- Sets speed or running time on a centrifuge's console; the user reads its position against a scale. Datum: shaft axis, panel face z = 0.
- Potentiometer shaft: 6 mm, ending at z = 13. Over its last 7 mm it has a flat, 1.5 mm from the axis, on the side opposite to where the knob points.
- The potentiometer's 7 mm bush stands up to z = 3 round the shaft.
- Films on the panel reach z = 0.55 and must not be rubbed. The scale's ticks begin at 22 mm radius.
- An aluminium disc, 35.5 mm across and 0.5 mm thick, decorates the top.
- Turning takes 12 N mm, through up to 300 degrees, perhaps with gloves on. It must not slip on the shaft, and must come off for service.
- Wiped with 70% ethanol.
- Two per machine, 2,000 a year.

With 2,000 a year and a shape full of ribs, the knob is injection moulded in ABS. It is a shell with walls of about 2 mm, because a solid knob of this size would sink as it cools.

- **Reading.** The skirt is 42 mm across and ends 1 mm short of the ticks. A raised pointer runs up the side.
- **Grip.** The body is 38 mm across, so turning needs only 12 / 19 = 0.6 N at the rim. Twelve small ribs keep a glove from slipping.
- **Bore.** The hub's hole is moulded slightly small and tapered, then drilled to a parallel 6 mm, ending 12 mm above the skirt's lower edge. The shaft's end limits how far the knob goes on and holds the skirt about 1 mm off the panel, clear of the films. The hub starts 3 mm up inside, above the potentiometer's bush.
- **Set screw.** An M3 screw opposite the pointer presses on the shaft's flat, so the knob doesn't slip and points the right way. A lug on the hub lengthens its thread to about 6.5 mm, as the hub wall alone has 3.4.
- **Top.** A 0.5 mm recess takes the disc flush.

The model, in CadQuery:

```python
"""Knob. Here z = 0 is the skirt's lower edge, about 1 mm above the panel's face."""

import cadquery as cq

SKIRT_D = 42
SKIRT_H = 5
KNOB_D = 38
KNOB_H = 16
KNOB_WALL = 2
KNOB_RIBS = 12
INLAY_D = 35.5
INLAY_T = 0.5
KNOB_SCREW_H = 8.5
KNOB_BORE = 12
POT_SHAFT = 6


def outline(*corners):
    """A face through corners (x, y) or (x, y, fillet radius)."""
    points = [c[:2] for c in corners]
    sketch = cq.Sketch().polygon(points + points[:1])
    for x, y, radius in (c for c in corners if len(c) == 3):
        sketch = sketch.vertices(cq.selectors.NearestToPointSelector((x, y, 0))).fillet(radius).reset()
    return sketch


def turned(*corners):
    """A body of revolution about z through corners (r, z) or (r, z, fillet radius)."""
    return cq.Workplane("XZ").placeSketch(outline(*corners)).revolve(360, (0, 0, 0), (0, 1, 0))


def knob_moulding():
    """The knob before it is drilled; it points along +x."""
    knob = turned((0, 0), (SKIRT_D / 2, 0), (SKIRT_D / 2 - 0.2, SKIRT_H, 0.6), (KNOB_D / 2 + 0.2, SKIRT_H), (KNOB_D / 2, KNOB_H, 0.4),
                  (INLAY_D / 2 + 0.15, KNOB_H), (INLAY_D / 2 + 0.1, KNOB_H - INLAY_T), (0, KNOB_H - INLAY_T))
    rib_h = KNOB_H - SKIRT_H - 0.6
    ribs = (
        cq.Workplane("XY", origin=(0, 0, SKIRT_H))
        .polarArray(KNOB_D / 2, 180 / KNOB_RIBS, 360, KNOB_RIBS)
        .rect(1.8, 1.3)
        .extrude(rib_h, taper=1)
    )
    pointer = cq.Workplane("XY", origin=(KNOB_D / 2, 0, SKIRT_H)).rect(2.3, 2.2).extrude(rib_h, taper=1)
    knob = knob.union(ribs).union(pointer)

    roof = KNOB_H - INLAY_T - KNOB_WALL
    knob = knob.cut(
        turned((0, 0), (SKIRT_D / 2 - KNOB_WALL, 0), (KNOB_D / 2 + 0.2 - KNOB_WALL, SKIRT_H - 1), (KNOB_D / 2 - KNOB_WALL, roof, 1),
               (6.5, roof, 0.6), (6.3, 3), (POT_SHAFT / 2 - 0.1, 3), (POT_SHAFT / 2 - 0.3, roof), (0, roof))
    )
    # lug for the set screw's thread
    lug = (
        cq.Workplane("XY", origin=(-6.6, 0, roof))
        .placeSketch(cq.Sketch().rect(6, 5.6).vertices().fillet(1))
        .extrude(KNOB_SCREW_H - 3 - roof, taper=1)
    )
    return knob.union(lug)


bore = cq.Workplane("XY").circle(POT_SHAFT / 2).extrude(KNOB_BORE)
screw_hole = cq.Workplane("YZ", origin=(0, 0, KNOB_SCREW_H)).circle(3 / 2).extrude(-SKIRT_D)

result = knob_moulding().cut(bore).cut(screw_hole)
```
